Please design the shelf for a drone's flight controller. The customer sticks his own controller to it with damping tape; allow for 40 x 85 mm and about 100 g. The shelf stands on four M3 threaded spacers at x = ±32, y = ±14 mm from the centre, 10 mm above a power board with bare contacts at 44.4 V. It has to lift out through a 132 mm round opening above. Landings reach 2 g. Leads leave the board towards its four corners, so keep those free. We make 400 drones a year.

A bent or loose tray must not bridge the power board, so the tray is an insulator: phenolic laminate, 2 mm thick, routed from sheet. It does not stop a loose screw, which can fall past its edge onto the bare contacts. The four tray screws therefore go in with thread-locker, and the battery is unplugged before anyone undoes them.

The controller gets a clear field of 48 x 96 mm. The spacers stand 32 mm from the centre, outside that field, so two ears widen the middle to 74 mm over a length of 38 mm. The screw heads then sit beside the controller and not under its tape. The rest stays narrow, which leaves the board's corners open for the leads.

The holes are 3.4 mm, with 3.3 mm of laminate to the nearest edge. All corners are rounded to 4 mm. The farthest corner lies within 54 mm of the centre, so the tray passes the opening flat.

The model, in build123d:

```python
"""Controller tray. The buyer sticks his flight controller on it with damping tape; its screws stand aside on the ears."""

from build123d import *

M3_CLEAR = 3.4
BOARD_HOLES = (32, 14)
TRAY, TRAY_EARS, TRAY_T, TRAY_ROUND = (48, 96), (74, 38), 2, 4


def four(x, y):
    return [(x, y), (-x, y), (-x, -y), (x, -y)]


BOARD_BOLTS = four(*BOARD_HOLES)


def tray_outline():
    with BuildSketch() as tray:
        Rectangle(*TRAY)
        Rectangle(*TRAY_EARS)
        fillet(tray.vertices(), TRAY_ROUND)
    return tray.sketch


outline = tray_outline()
holes = {M3_CLEAR: BOARD_BOLTS}
thickness = TRAY_T

with BuildPart() as plate:
    extrude(outline, amount=thickness, dir=(0, 0, 1))
    for d, spots in holes.items():
        with Locations(*spots):
            Hole(d / 2)

result = plate.part
```
